- Holds a lithium-ion pack, 75 × 38 × 68 mm high with 9 mm corners and 400 g, beside circuit boards in a probe that works upside down.
- Datum: centre of the underside, z up, boards toward −y.
- Base: M3 threads at (±27, ±10), beneath a 2 mm sheet.
- Two M3 button heads stand on that sheet at (±14, −2), 5.7 mm wide and 1.65 mm high.
- Foam pads, 2 mm when squeezed, lie under and over the pack.
- A flat strap crosses above the pack at y = −7. Its M3 screws are 88 mm apart.
- Rod ends with 15 mm springs stand at (±50, 1), up to 13 mm high.
- The metal back of the board tray is at y = −24.
- Fingers must be able to grip the pack's ends and lift it out.
- Knocks of 10 g: 40 N. Up to 60 °C.
- 20 a year.

This is a box with posts that hang in the air beside it, needed 20 times a year. Powder printing in PA12 makes it in one piece with no supports, and nylon cannot short the pack.

The pocket is 76 × 39 mm, 0.5 mm of play a side, with 2 mm walls. Height is 6 mm of floor + 2 + 68 + 2 = 78 mm, so the strap squeezes the pads when it lies flat on top.

The strap's posts stand at x = ±44, partly over the springs in plan. They start only at z = 26, 13 mm above the rod ends. Their tops have holes for M3 threaded inserts, since screws cut into nylon would wear when the pack is changed.

Toward the boards the wall is full height and shields the pack. The back half stops at 46 mm, which bares 30 mm of the pack for the fingers. Screw heads sink into recesses 2 mm deep in the floor, below the pads. A window of 40 × 20 mm in the floor clears the two heads that stand on the sheet.

The part in build123d (millimetres):

```python
"""Battery cradle. Its front wall shields the pack from the tray; its back half is low, so that fingers grip the pack's ends."""

from build123d import *

CLEAR = {2: 2.2, 2.5: 2.9, 3: 3.4, 4: 4.5, 5: 5.3}
INSERT_HOLE_L = 5
CRADLE_SCREWS = [(x, y) for x in (-27, 27) for y in (18, 38)]
BATTERY = (75, 38, 68)
BATTERY_CORNER = 9
BATTERY_Y = 28
CRADLE_WALL, CRADLE_FLOOR, CRADLE_PLAY, CRADLE_POST_Z, CRADLE_POST_X, CRADLE_POST_D = 2, 6, 0.5, 26, 44, 9
CRADLE_WINDOW, CRADLE_SINK, CRADLE_GRIP_H = (40, 20, 4), 2, 32
STRAP_Y = -7
PAD_GAP = 2
CRADLE_H = CRADLE_FLOOR + BATTERY[2] + 2 * PAD_GAP

length, width = BATTERY[0] + 2 * CRADLE_PLAY, BATTERY[1] + 2 * CRADLE_PLAY
with BuildPart() as cradle:
    with BuildSketch():
        RectangleRounded(length + 2 * CRADLE_WALL, width + 2 * CRADLE_WALL, BATTERY_CORNER + CRADLE_WALL)
    extrude(amount=CRADLE_H)
    # Posts for the strap; they end above the tie rods' nuts
    with BuildSketch(Plane.XY.offset(CRADLE_H)):
        with Locations((0, STRAP_Y)):
            SlotCenterToCenter(2 * CRADLE_POST_X, CRADLE_POST_D)
    extrude(amount=CRADLE_POST_Z - CRADLE_H)
    with BuildSketch(Plane.XY.offset(CRADLE_FLOOR)):
        RectangleRounded(length, width, BATTERY_CORNER)
    extrude(amount=CRADLE_H, mode=Mode.SUBTRACT)
    with Locations((0, STRAP_Y + CRADLE_POST_D / 2 + 1, CRADLE_H)):
        Box(2 * CRADLE_POST_X, width, CRADLE_GRIP_H, align=(Align.CENTER, Align.MIN, Align.MAX), mode=Mode.SUBTRACT)
    with BuildSketch():
        RectangleRounded(*CRADLE_WINDOW)
    extrude(amount=CRADLE_FLOOR, mode=Mode.SUBTRACT)
    with Locations(*[(x, y - BATTERY_Y, CRADLE_FLOOR) for x, y in CRADLE_SCREWS]):
        Hole(CLEAR[3] / 2, CRADLE_FLOOR)
        Hole(3.25, CRADLE_SINK)
    with Locations((0, STRAP_Y, CRADLE_H)), GridLocations(2 * CRADLE_POST_X, 0, 2, 1):
        Hole(2, INSERT_HOLE_L + 1)

result = cradle.part
```
